A 6.2 kg tool head hangs on a robot wrist by a vertical slide, and this part joins the two; all positions are from the centre of the wrist face. The wrist is ISO 9409-1-50-4-M6 (31.5 mm recess, four M6 on a 50 mm circle at 45°, 6 mm dowel 25 mm above centre), and the slide has a centred dovetail, 48 mm at its neck, 11.5 mm high with 60° flanks, its neck no more than 30 mm from the wrist face, with a loose wedge strip 5 mm wide on its right. Two M6 hand levers of 2.5 kN each press the strip from the right, 33.5 mm above and 23 mm below centre, an M3 screw holds it 5.5 mm above centre, an M4 screw from the left at that height limits the travel, and two stop screws of the slide land 40 mm either side, 42.5 mm above centre; 150 are needed a year.

The levers try to spread the slot, so its floor sets the thickness. I mill the body from 6061, 100 × 85 × 24 mm, with a slot 12 mm deep that leaves a 12 mm floor. Two levers give 5 kN at 12 mm from the floor's middle, or 60 N·m. Leaving out the strips cut by the screw counterbores, 63 × 12 mm carries it at 40 MPa in bending and 7 MPa in tension, far below the alloy's yield.

The wrist screws sink 6.5 mm into that floor, so the slide passes over their heads. A 4 mm high spigot centres the body and a reamed hole takes the dowel. The right wall gives each lever about 17 mm of thread. The slot is 0.5 mm deeper than the dovetail, so only the flanks and the front faces can touch. The left flank opens at the top and the front edge is bevelled, because the head is lowered in by hand.

The model, in CadQuery:

```python
"""Clamp body. The origin is in the middle of the front face's lower edge, with z up and y toward the wrist; the centre of the wrist face is at (0, 24, 42.5).
CLAMP_Z (the body's underside), LEVER_Z, KEEPER_Z and LIMIT_Z are heights above the tool head's lower tip."""

import math
import cadquery as cq

LEAD = 0.5  # lead-in chamfer
CLEAR = {2.5: 2.9, 3: 3.4, 4: 4.5, 5: 5.5, 6: 6.6, 8: 9}
SINK_D = {3: 6, 4: 8, 5: 10, 6: 11, 8: 15}
TAIL_X = 24
TAIL_ANGLE = 60
TAIL_PLAY = 0.04
GIB_T = 5
TAIL_SLOPE = 1 / math.tan(math.radians(TAIL_ANGLE))
ENTRY_L, ENTRY_ANGLE, ENTRY_CHAMFER = 6, 20, 2  # lead-ins of tail, slot and gib
KEEPER_Z = 259
KEEPER_SPOT = 7.5
KEEPER_SINK = 2
CLAMP_W, CLAMP_T, CLAMP_Z, CLAMP_H, CLAMP_SLOT, CLAMP_CORNER = 100, 24, 211, 85, 12, 4
LEVER_Y = 6
LEVER_Z = (287, 230.5)
LIMIT_Y = 8
LIMIT_Z = 259
WRIST_PCD, WRIST_SPIGOT, WRIST_SPIGOT_H, WRIST_PIN, WRIST_PIN_DEPTH, WRIST_SINK = 50, 31.5, 4, 6, 7, 6.5  # ISO 9409-1-50-4-M6
WRIST_BOLTS = [(a * WRIST_PCD / math.sqrt(8), CLAMP_H / 2 + b * WRIST_PCD / math.sqrt(8)) for a, b in ((1, 1), (-1, 1), (-1, -1), (1, -1))]


def dovetail(left, right, deep, plane="XY"):
    """Its mouth lies on the x axis; it widens toward +y."""
    return (
        cq.Workplane(plane)
        .polyline([(left, 0), (right, 0), (right + deep * TAIL_SLOPE, deep), (left - deep * TAIL_SLOPE, deep)])
        .close()
    )


def entry(x, y, z, side):
    """The place of a dovetail flank's lead-in: through (x, y, z), leaning toward `side` as it goes down."""
    return cq.Plane(cq.Location((x, y, z), (0, 1, 0), -side * ENTRY_ANGLE))


SLOT_LEFT, SLOT_RIGHT = -TAIL_X - TAIL_PLAY - TAIL_PLAY * TAIL_SLOPE, TAIL_X + GIB_T + 0.3
SLOT_ENTRY, GIB_L = entry(SLOT_LEFT, 0, CLAMP_H - ENTRY_L, 1), CLAMP_H - ENTRY_CHAMFER

right_side = cq.Workplane("YZ", origin=(CLAMP_W / 2, 0, 0))
left_side = cq.Workplane("ZY", origin=(-CLAMP_W / 2, 0, 0))
slot_floor = cq.Workplane("XZ", origin=(0, CLAMP_SLOT, 0))
wrist_face = cq.Workplane("ZX", origin=(0, CLAMP_T, CLAMP_H / 2))

clamp = (
    cq.Workplane("XY")
    .box(CLAMP_W, CLAMP_T, CLAMP_H, centered=(True, False, False))
    .edges("|Y")
    .fillet(CLAMP_CORNER)
    .cut(dovetail(SLOT_LEFT, SLOT_RIGHT, CLAMP_SLOT).extrude(CLAMP_H))
    .cut(dovetail(0, TAIL_X, CLAMP_SLOT, SLOT_ENTRY).extrude(3 * ENTRY_L, both=True))
    .cut(
        cq.Workplane("YZ")
        .polyline([(0, GIB_L), (ENTRY_CHAMFER, CLAMP_H), (0, CLAMP_H)])
        .close()
        .extrude(CLAMP_W, both=True)
    )
)

clamp = (
    clamp.copyWorkplane(right_side)
    .pushPoints([(LEVER_Y, z - CLAMP_Z) for z in LEVER_Z])
    .hole(6, CLAMP_W / 2 - TAIL_X)
    .copyWorkplane(right_side)
    .pushPoints([(LEVER_Y, KEEPER_Z - CLAMP_Z)])
    .cboreHole(CLEAR[3], KEEPER_SPOT, KEEPER_SINK, CLAMP_W / 2 - TAIL_X)
    .copyWorkplane(left_side)
    .pushPoints([(LIMIT_Z - CLAMP_Z, LIMIT_Y)])
    .hole(4, CLAMP_W / 2 - TAIL_X)
    .copyWorkplane(slot_floor)
    .pushPoints(WRIST_BOLTS)
    .cboreHole(CLEAR[6], SINK_D[6], WRIST_SINK, CLAMP_T)
)

clamp = (
    clamp.copyWorkplane(wrist_face)
    .circle(WRIST_SPIGOT / 2 - 0.01)
    .extrude(WRIST_SPIGOT_H)
    .faces(">Y")
    .edges()
    .chamfer(LEAD)
    # A blind dowel hole with its core hole.
    .copyWorkplane(wrist_face)
    .pushPoints([(WRIST_PCD / 2, 0)])
    .cboreHole(WRIST_PIN - 0.2, WRIST_PIN, WRIST_PIN_DEPTH, WRIST_PIN_DEPTH + 1)
)

result = clamp
```
